This part holds an M6 nut inside a hollow cabinet profile. Measure from the profile's inside corner. One face, 1.5 mm thick, has a hole 12.5 mm wide that starts 4.1 mm from the corner and is 11 mm high (10.5 in older frames). The other face has the screw's hole, centred 9.2 mm from the corner.

The holder goes in by hand through the first hole, with 50 N at most. It resists a 10 N push and 5 N m, touches metal through 0.04 mm of paint, and comes out with a 4 x 0.8 mm screwdriver.

The soft nut is 11.2 mm square and 4.4 thick. Its 7.4 mm spigot is spread to 8.5, 0.4 thick, and must stay below the clamped face. The recess round it is 0.5 deep, 9.8 wide narrowing to 8.8. Screws reach 9 mm past that face. Room: 25 mm inside, 6 outside. Dry air; 2,000,000 a year.

Hand fitting and a firm hold call for a spring, so this is one strip of C75S (steel C45 in the program), 0.6 mm thick, punched and bent soft, hardened to 49 HRC and zinc plated mechanically: electroplating would charge so hard a spring with hydrogen, and it could crack under load.

A 2 mm groove hooks the hole's near edge and a sloping leg presses on the far one. The leg's barb stops the holder from tipping when a screw is started. What enters is 12 mm wide; the arm and inner end are 14.3, so they stay outside.

The nut's spigot passes a hole with 24 teeth, 7.5 mm across their tips, and swells between them to hold torque. A 0.5 mm dimple sinks its 0.4 mm spread end below the face and fits the nut's recess.

Two forked claws at the nose stand 0.4 mm proud, ten times the paint's thickness. A window in the arm lines up with a slot in the inner end, so that a screwdriver can close the loop. The leg has no hole behind the thread and just clears the screw.

The part in FreeCAD (millimetres):

```python
"""Clip: x runs from the nose to the arm, y from the clamped face into the loop, z across the strip from its middle.

The profile's inside corner lies at x = 19.2, y = 0.
"""

import FreeCAD as App
import Part
from FreeCAD import Vector
from math import atan2, copysign, cos, degrees, dist, radians, sin, tan

t = 0.6
bend_r = 1  # the soft strip needs 1.5 thicknesses
length = 25
width = 12  # enters the 12.5 side of the system hole
coil_w = 14.3  # arm and lever are too wide to enter
neck_w = 5.6
corner_r = 1
slit = 0.75  # a punch needs 1.2 thicknesses
arm_h, land_y = 15, 0.7
window_y, window_l, window_w, window_r = 9.2, 3.4, 8.4, 0.4
groove_x, groove_w = 18.9, 2 * bend_r  # takes the frame's 1.5 wall and its paint
groove_d = 4.5  # the floor is round and 0.3 deeper, so that the wall's edge still seats at 4.2
nose_h = 7.2  # to the knee, where the leg begins; it ends at the heel
leg_l, leg_angle = 22.4, 18.5  # unpierced: a screw may reach 9 past the base wall's face, so M6 x 12 through frame and bracket
lever_l, lever_angle = 7.9, -80  # the inner end, by which the leg is released
shoulder_edge = [(2.2, coil_w), (3.2, width)]
nose_edge = [(4.1, width), (5.2, 8), (6.1, neck_w)]
leg_edge = [(5.5, neck_w), (11.1, width)]
lever_edge = [(1.7, width), (3.1, coil_w)]
barb_at, barb_w, barb_angle, barb_relief = 16.7, 4, 25, 1.7
barb_l = 3.3  # its end swings up clear behind the frame's wall, in the 10.5 hole too, and stands 0.3 to 0.8 above the hole's edge
barb_gap_end = 1.7  # the barb's opening runs through the heel, this far into the lever
eye_at, eye_l = 4.5, 2.6  # a slot in the lever for the screwdriver; latched, its lower edge is 1.2 under the window's top
web_w, claw_w, slot_x = 3.8, 2.8, 2.7
claw_y, claw_angle, claw_shank = 3.2, 40, 0.7
prong_l = 0.25  # four sharp points stand out 0.4; the screw presses them home with up to 250 N, and the nose springs back
fork_d, fork_angle = 1.6, -65
nut_x = 10
dimple_d, dimple_h, dimple_r = 8.6, 0.5, 0.3
teeth, teeth_tip_d, teeth_root_d = 24, 7.5, 8.3  # in the dimple's hole; sunk only half way into the spigot, they hold it with 6 Nm


def polar(start, distance, angle):
    return start[0] + distance * cos(radians(angle)), start[1] + distance * sin(radians(angle))


def wall(start, angle):
    """The middle plane of a wall: x along it from start, y across the strip."""
    turned = App.Rotation(Vector(0, 0, 1), angle) * App.Rotation(Vector(1, 0, 0), 90)
    return App.Placement(Vector(*start, 0), turned)


def strip(points, z):
    """The outline of a bent strip whose middle line runs through points, at height z."""
    pieces = []
    # Along the right side to the end, and back along the other
    for path in (points, points[::-1]):
        headings = [degrees(atan2(b[1] - a[1], b[0] - a[0])) for a, b in zip(path, path[1:])]
        pieces.append([polar(path[0], t / 2, headings[0] - 90)])
        for corner, before, after in zip(path[1:], headings, headings[1:]):
            turn = (after - before + 180) % 360 - 180
            side = copysign(90, turn)
            bend_start = polar(corner, -mid_r * tan(radians(abs(turn) / 2)), before)
            centre = polar(bend_start, mid_r, before + side)
            radius = mid_r + copysign(t / 2, turn)
            pieces.append([polar(centre, radius, a - side) for a in (before, before + turn / 2, after)])
        pieces.append([polar(path[-1], t / 2, headings[-1] - 90)])
    edges = []
    for piece, following in zip(pieces, pieces[1:] + pieces[:1]):
        if len(piece) == 3:
            edges.append(Part.Arc(*[Vector(*p, z) for p in piece]).toShape())
        if dist(piece[-1], following[0]) > 1e-6:
            edges.append(Part.LineSegment(Vector(*piece[-1], z), Vector(*following[0], z)).toShape())
    return Part.Face(Part.Wire(edges))


def punch(plane, outline, reach):
    """A prism through a wall, reaching equally far to both sides of its middle plane."""
    corners = [plane.multVec(Vector(u, w, -reach)) for u, w in outline]
    face = Part.Face(Part.makePolygon([*corners, corners[0]]))
    return face.extrude(plane.Rotation.multVec(Vector(0, 0, 2 * reach)))


def slit_end(plane, u, w, bulge, reach):
    """The half-round end of a slit with its centre at u, w; it points along the wall as bulge does."""
    first, middle, last = [
        plane.multVec(Vector(*p, -reach)) for p in ((u, w - slit / 2), (u + bulge, w), (u, w + slit / 2))
    ]
    outline = Part.Wire([Part.Arc(first, middle, last).toShape(), Part.LineSegment(last, first).toShape()])
    return Part.Face(outline).extrude(plane.Rotation.multVec(Vector(0, 0, 2 * reach)))


def rectangle(start, end, w):
    """A rectangle from start to end along a wall, w wide about the strip's middle."""
    return [(start, -w / 2), (end, -w / 2), (end, w / 2), (start, w / 2)]


mid_r = bend_r + t / 2
groove_mid, groove_top = groove_x + groove_w / 2, groove_d + t / 2
inner_x, outer_x, arm_x = groove_mid - mid_r, groove_mid + mid_r, length - t / 2
knee = (t / 2, nose_h)
heel = polar(knee, leg_l, leg_angle)
slit_at = barb_at - barb_relief + slit / 2
gap_w = barb_w + 2 * slit
claw_in, claw_out = web_w / 2, web_w / 2 + claw_w
claw_sides = (claw_in, -claw_out)  # where each of the two claws begins in z
serration = [polar((0, 0), (teeth_root_d, teeth_tip_d)[i % 2] / 2, 180 * i / teeth) for i in range(2 * teeth)]

base, nose, arm = wall((0, t / 2), 0), wall((t / 2, 0), 90), wall((arm_x, 0), 90)
leg, lever = wall(knee, leg_angle), wall(heel, lever_angle)
lever_tip, barb_root = polar(heel, lever_l, lever_angle), polar(knee, barb_at, leg_angle)

# The bent strip: arm, land, groove, base wall, nose, leg and lever
clip = strip([
    (arm_x, arm_h),
    (arm_x, land_y + t / 2),
    (outer_x, land_y + t / 2),
    (outer_x, groove_top),
    (inner_x, groove_top),
    (inner_x, t / 2),
    (t / 2, t / 2),
    knee,
    heel,
    lever_tip,
], -coil_w / 2).extrude(Vector(0, 0, coil_w))
corners = [Vector(*end, z) for end in ((arm_x, arm_h), lever_tip) for z in (-coil_w / 2, coil_w / 2)]
clip = clip.makeFillet(
    corner_r, [e for e in clip.Edges if any(e.CenterOfMass.isEqual(corner, 1e-5) for corner in corners)]
)

# Its edges, trimmed wall by wall
for plane, reach, edge in [
    (wall((outer_x, 0), 90), mid_r, [*shoulder_edge, (groove_d + t, width)]),
    (base, groove_d + t, [(0, width), (groove_mid, width)]),
    (nose, mid_r, [*nose_edge, (nose_h + t, neck_w)]),
    (leg, mid_r, [(0, neck_w), *leg_edge, (leg_l, width)]),
    (lever, mid_r, [(0, width), *lever_edge]),
]:
    for side in (1, -1):
        outline = [*[(u, side * w / 2) for u, w in edge], (edge[-1][0], side * coil_w), (edge[0][0], side * coil_w)]
        clip = clip.cut(punch(plane, outline, reach))
clip = clip.removeSplitter()

# The claw's opening in the nose bend, with a round-ended slit at each side of its root
for z in claw_sides:
    opening = Part.makeBox(slot_x, 2 * claw_y - t, claw_w, Vector(0, t - claw_y, z))
    opening = opening.makeFillet(t / 2, [
        e for e in opening.Edges if e.BoundBox.XMin > slot_x / 2 and e.BoundBox.YLength > claw_y
    ])
    clip = clip.cut(opening)
    for w in (z + slit / 2, z + claw_w - slit / 2):
        clip = clip.cut(slit_end(nose, claw_y, w, slit / 2, t))

# The forked claw stands out of the base wall, to cut through the frame's paint
root = (t / 2, claw_y)
root_bend = mid_r * tan(radians(claw_angle / 2))
root_corner = polar(root, root_bend, -90)
shank = polar(root_corner, root_bend + claw_shank, -90 - claw_angle)
bow = polar(shank, mid_r, -90 - claw_angle)
prong = polar(bow, mid_r + prong_l, -claw_angle)
point = polar(prong, t / 2, -90 - claw_angle)
for z in claw_sides:
    claw = strip([root, root_corner, shank], z + slit).extrude(Vector(0, 0, claw_w - 2 * slit))
    claw = claw.fuse(strip([shank, bow, prong], z).extrude(Vector(0, 0, claw_w)))
    fork = [(0, z), (0, z + claw_w), (-fork_d, z + claw_w / 2)]
    claw = claw.cut(punch(wall(point, fork_angle), fork, bend_r))
    clip = clip.fuse(claw)

# The barb, with a round-ended slit at each side
for plane, at, gap_l in ((leg, slit_at, leg_l - slit_at), (lever, 0, barb_gap_end)):
    clip = clip.cut(punch(plane, rectangle(at, at + gap_l, gap_w), mid_r))
for w in (-(barb_w + slit) / 2, (barb_w + slit) / 2):
    clip = clip.cut(slit_end(leg, slit_at, w, -slit / 2, mid_r))
barb = [polar(knee, slit_at, leg_angle), barb_root, polar(barb_root, barb_l, leg_angle + barb_angle)]
clip = clip.fuse(strip(barb, -barb_w / 2).extrude(Vector(0, 0, barb_w))).removeSplitter()

# A screwdriver goes straight through the arm's window into the lever's eye, and presses the barb free
for plane, at, size in ((arm, window_y, (window_l, window_w)), (lever, eye_at, (eye_l, gap_w))):
    window = punch(plane, rectangle(at - size[0] / 2, at + size[0] / 2, size[1]), t)
    window = window.makeFillet(window_r, [e for e in window.Edges if abs(e.Length - 2 * t) < 1e-6])
    clip = clip.cut(window)

# The dimple that sinks the block's flare, and its toothed hole
flare, hollow = [
    Part.makeCone(dimple_d / 2 + dimple_h, dimple_d / 2, dimple_h, Vector(nut_x, y, 0), Vector(0, 1, 0))
    for y in (t, 0)
]
clip = clip.fuse(flare).cut(hollow)
clip = clip.makeFillet(dimple_r, [
    e for e in clip.Edges if isinstance(e.Curve, Part.Circle) and e.Curve.Radius > dimple_d / 2 + dimple_r
])
clip = clip.cut(punch(base, [(nut_x + u, w) for u, w in serration], mid_r))

result = clip
Part.show(result)
```
